On top of a rover's folding mast, one bar joins the two legs and carries two antennas and a small camera. From its centre, the legs' tabs are 72 mm to either side, 24 mm wide, each with four M3 screws 14 mm apart across and at 5 mm ahead and 7 mm behind the centre line. The camera's 26 mm post stands in the middle on an M5 screw. The antennas' 16 mm threaded sockets, with 22 mm flanges, go 106 mm out at each side. The taller antenna's tip is 245 mm above the bar, and it may be brushed sideways by rock with 20 N. It lives outdoors in the wet; 20 a year.

The antenna sets the thickness. A 20 N brush at its tip puts 4.9 N m into the bar. At the socket's hole 19.8 mm of the 36 mm width is left. In 3 mm sheet that gives about 165 MPa, under the 190 MPa or so at which 5052-H32 yields. In 2 mm sheet it would be 370 MPa and the bar would stay bent.

So it is a flat bar of 250 x 36 x 3 mm, laser-cut with no folds and anodised black. The length leaves 19 mm beyond each antenna's centre, enough for the 22 mm flange, and the corners are rounded to 8 mm.

The sockets get 16.2 mm holes, the leg screws 3.4 mm and the post's screw 5.5 mm. Two 34 x 12 mm slots between post and legs take out some weight at the top of the mast.

The model, in CadQuery:

```python
"""Crossbar."""

import cadquery as cq

N_HOLE = 16.2  # N bulkhead socket
MAST_X = 72
BAR_Y = 390
BAR_L = 250
BAR_W = 36
BAR_T = 3
BAR_ANTENNA_X = 106
BAR_SCREWS = [(s * MAST_X + dx, BAR_Y + dy) for s in (-1, 1) for dx in (-7, 7) for dy in (-5, 7)]


def both(v):
    return -v, v


def holes_z(d, z0, z1, *at):
    """Upright cylinders at each (x, y)."""
    return cq.Workplane("XY", origin=(0, 0, z0)).pushPoints(at).circle(d / 2).extrude(z1 - z0)


bar = (
    cq.Workplane("XY")
    .box(BAR_L, BAR_W, BAR_T, centered=(True, True, False))
    .edges("|Z")
    .fillet(8)
    .cut(cq.Workplane("XY").pushPoints([(x, 0) for x in both(36)]).slot2D(34, 12).extrude(BAR_T))
    .cut(holes_z(N_HOLE, 0, BAR_T, *[(x, 0) for x in both(BAR_ANTENNA_X)]))
    .cut(holes_z(3.4, 0, BAR_T, *[(x, y - BAR_Y) for x, y in BAR_SCREWS]))
    .cut(holes_z(5.5, 0, BAR_T, (0, 0)))
)

result = bar
```
